The part guards a motor's cooling fan and turns its air forward along the frame's fins. Take the frame's rear face as datum, with distances running backward.

It fits over lugs turned to 147.7 diameter, between 0 and 10 mm, and is held there by three radial M4 screws at 5 mm, at 0, 120 and 240° from the top. Between the lugs the casing is 132 across; that ring is the air's way out. The fins start 12 mm ahead of the datum. The fan is 120 across and runs from 23 to 43 mm, at up to 1,500 rpm in either direction; it draws air in round the shaft from behind. The shaft ends at 48 mm. Stay within 60 mm.

A 12 mm finger must not reach the fan, and the part should survive knocks in a plant room. Quantity: 3,000 a year.

A single drawn cup does guard and duct together. From 1.5 DC01 sheet, 151 across and 59 deep, it needs a blank of about 242, a draw ratio of 1.6, so one draw is enough. The end corner has a 10 radius.

The inside is 148, which slips over the 147.7 lugs and leaves an 8 mm ring round the casing for the air. The skirt starts 6 ahead of the datum, so the air leaves already pointing along the fins. Towards the rear the wall draws in to a radius of 70. Two flutes run along the upper side; they still clear the fan by 2.7.

Four rings of slots in the end wall open about 4,000 mm² in front of the fan's eye. Each slot is 6 wide, half a finger. They are pierced after drawing, as are the three 4.5 screw holes, because drawing would stretch them.

The part in CadQuery (millimetres):

```python
"""Fan cover.

z runs backward from the open end, which lies 6 ahead of the frame's rear face; x points to the top.
REAR_X and COVER_X are places along the motor, counted forward from the flange face at its drive end.
"""

from math import cos, radians, sin, sqrt, tan
import cadquery as cq

THIRDS = (0, 120, 240)
CLEAR = {2.5: 2.9, 4: 4.5, 5: 5.5, 6: 6.6}
REAR_X = -196
REAR_EAR_T = 10
COVER_X, COVER_R, COVER_T, COVER_L, COVER_SKIRT, COVER_END_R, COVER_CORNER = -190, 75.5, 1.5, 59, 24, 70, 10
FLUTE_TURNS, FLUTE_R, FLUTE_FLOOR, FLUTE_BOW, FLUTE_BLEND = (-40, 40), 23.5, 68.5, 260, 3.5
GRILLE_W, GRILLE_SPOKE, GRILLE_SIDES, GRILLE_R = 6, 3, 6, (16, 24.5, 33, 41.5)  # rings of slots over the fan's eye
COVER_SCREW_X = REAR_X - REAR_EAR_T / 2


def polar(r, angle):
    return r * cos(radians(angle)), r * sin(radians(angle))


def cover_form(inset):
    """The solid inside the cover's outer skin (inset 0) or inner skin (inset COVER_T)."""
    r, end = COVER_R - inset, (COVER_END_R - inset, COVER_L - inset)
    corner = COVER_CORNER - inset

    # The wall's arc rises tangent to the skirt and runs into the rounded corner
    rise = end[1] - COVER_SKIRT
    wall_r = ((r - end[0]) ** 2 + rise**2) / (2 * (r - end[0]))
    dx, dz = sqrt((wall_r - corner) ** 2 - (rise - corner) ** 2), rise - corner
    k = wall_r / (wall_r - corner)

    form = (
        cq.Workplane("XZ")
        .lineTo(r, 0)
        .lineTo(r, COVER_SKIRT)
        .tangentArcPoint((r - wall_r + k * dx, COVER_SKIRT + k * dz), relative=False)
        .tangentArcPoint((r - wall_r + dx, end[1]), relative=False)
        .lineTo(0, end[1])
        .close()
        .revolve(360, (0, 0, 0), (0, 1, 0))
    )
    for turn in FLUTE_TURNS:
        torus = (
            cq.Workplane(obj=cq.Solid.makeTorus(FLUTE_BOW + FLUTE_R, FLUTE_R + inset))
            .rotate((0, 0, 0), (0, 0, 1), 180)
            .rotate((0, 0, 0), (1, 0, 0), 90)
            .translate((FLUTE_FLOOR - FLUTE_BOW, 0, 0))
            .rotate((0, 0, 0), (0, 0, 1), turn)
        )
        form = form.cut(torus)
        flute = form.faces(cq.selectors.NearestToPointSelector((*polar(FLUTE_FLOOR, turn), COVER_SKIRT)))
        form = flute.edges("not <Z").fillet(FLUTE_BLEND - inset)
    return form


def grille_slots():
    """Each ring's radius, and the distance between the centres of its slots' ends."""
    half = radians(180 / GRILLE_SIDES)
    return [(r, round(2 * r * tan(half) - (GRILLE_W + GRILLE_SPOKE) / cos(half))) for r in GRILLE_R]


cover = cover_form(0).cut(cover_form(COVER_T))

for r, length in grille_slots():
    slots = (
        cq.Workplane("XY", origin=(0, 0, COVER_L))
        .polarArray(r, 90, 360, GRILLE_SIDES)
        .slot2D(length + GRILLE_W, GRILLE_W, 90)
        .extrude(-COVER_T)
    )
    cover = cover.cut(slots)

screw_hole = (
    cq.Workplane("YZ", origin=(COVER_R, 0, COVER_X - COVER_SCREW_X))
    .circle(CLEAR[4] / 2)
    .extrude(2 * COVER_T, both=True)
)
for angle in THIRDS:
    cover = cover.cut(screw_hole.rotate((0, 0, 0), (0, 0, 1), angle))

result = cover
```
